Users of our gym machine want to put down a phone and keys. There's an opening for this in the top cover, 275 × 85 mm with 22.5 mm corners, in 3 mm steel sheet that slopes 25 degrees down toward the user. Design the tray that fills it.

Measured from the middle of the opening, the next trays' rims begin 152 mm to either side. Pulley brackets stand underneath, so stay within 25 mm of the sheet's underside. Things mustn't slide out down the slope, and it has to wipe clean with nowhere for dirt to collect. 300 a year.

At 300 a year a vacuum-formed ABS tray suits: one simple tool, a smooth skin and no joints. Forming asks for draft and soft corners, which also make it easy to wipe.

The rim is 290 × 100 mm with 30 mm corners. It overlaps the opening by 7.5 mm all round, which leaves a band to glue down, and stays 7 mm from the neighbouring rims. Below the rim the body is 269 × 79 mm, so it drops into the opening with almost 2 mm to spare beside the rim's root.

The hollow is 25 mm deep, with walls at 8° of draft. The lower wall stops a phone on the slope, though one wider than the 60 mm flat of the floor lies tilted. The rim rests on top of the 3 mm sheet, so the floor hangs 22 mm below the sheet's underside, inside the 25 allowed. The skin is 2.3 mm thick, with a 5 mm radius inside round the floor.

CAD program (FreeCAD, mm):

```python
"""Wide tray."""

from math import radians, tan
import FreeCAD as App
import Part
from FreeCAD import Vector

TRAY_WIDE = 290
TRAY_Y = 100
TRAY_RIM = 10
TRAY_DEEP, TRAY_T, TRAY_R, TRAY_DRAFT = 25, 2.3, 30, 8


def plate(size, thickness, radius, z):
    box = Part.makeBox(size[0], size[1], thickness, Vector(-size[0] / 2, -size[1] / 2, z))
    upright = [e for e in box.Edges if e.BoundBox.ZLength > thickness / 2]
    return box.makeFillet(radius, upright)


def drafted_block(width, top, radius):
    """A block with round corners that narrows downward from top."""
    low = top - TRAY_DEEP
    low_radius = radius - TRAY_DEEP * tan(radians(TRAY_DRAFT))
    # centres of the corners
    x, y = width / 2 - TRAY_R, TRAY_Y / 2 - TRAY_R

    along_x = Part.makePolygon([
        Vector(-x - low_radius, -y, low),
        Vector(x + low_radius, -y, low),
        Vector(x + radius, -y, top),
        Vector(-x - radius, -y, top),
        Vector(-x - low_radius, -y, low),
    ])
    along_y = Part.makePolygon([
        Vector(-x, -y - low_radius, low),
        Vector(-x, y + low_radius, low),
        Vector(-x, y + radius, top),
        Vector(-x, -y - radius, top),
        Vector(-x, -y - low_radius, low),
    ])
    block = Part.Face(along_x).extrude(Vector(0, 2 * y, 0))
    parts = [Part.Face(along_y).extrude(Vector(2 * x, 0, 0))]

    corner = Part.makeCone(
        low_radius, radius, TRAY_DEEP, Vector(0, 0, low), Vector(0, 0, 1), 90
    )
    for angle, cx, cy in ((0, x, y), (90, -x, y), (180, -x, -y), (270, x, -y)):
        turned = corner.rotated(Vector(0, 0, 0), Vector(0, 0, 1), angle)
        parts.append(turned.translated(Vector(cx, cy, 0)))
    return block.multiFuse(parts).removeSplitter()


def tray_form(width, skin):
    """The hollow of a tray with the slab above it, grown downward by skin."""
    top = TRAY_T - skin
    inset = TRAY_RIM + TRAY_T - skin * tan(radians(45 - TRAY_DRAFT / 2))
    form = drafted_block(width, top, TRAY_R - inset)
    floor = [e for e in form.Edges if abs(e.CenterOfMass.z - (top - TRAY_DEEP)) < 0.1]
    form = form.makeFillet(5 + skin, floor)
    form = form.fuse(plate((width + 40, TRAY_Y + 40), 10, TRAY_R, top)).removeSplitter()
    mouth = [
        e
        for e in form.Edges
        if abs(e.CenterOfMass.x) < width / 2
        and abs(e.CenterOfMass.y) < TRAY_Y / 2
        and abs(e.CenterOfMass.z - top) < 0.1
    ]
    return form.makeFillet(TRAY_T + 1 - skin, mouth)


width = TRAY_WIDE

result = (
    tray_form(width, TRAY_T)
    .cut(tray_form(width, 0))
    .common(plate((width, TRAY_Y), 2 * TRAY_DEEP, TRAY_R, TRAY_T - 2 * TRAY_DEEP))
    .removeSplitter()
)
Part.show(result)
```
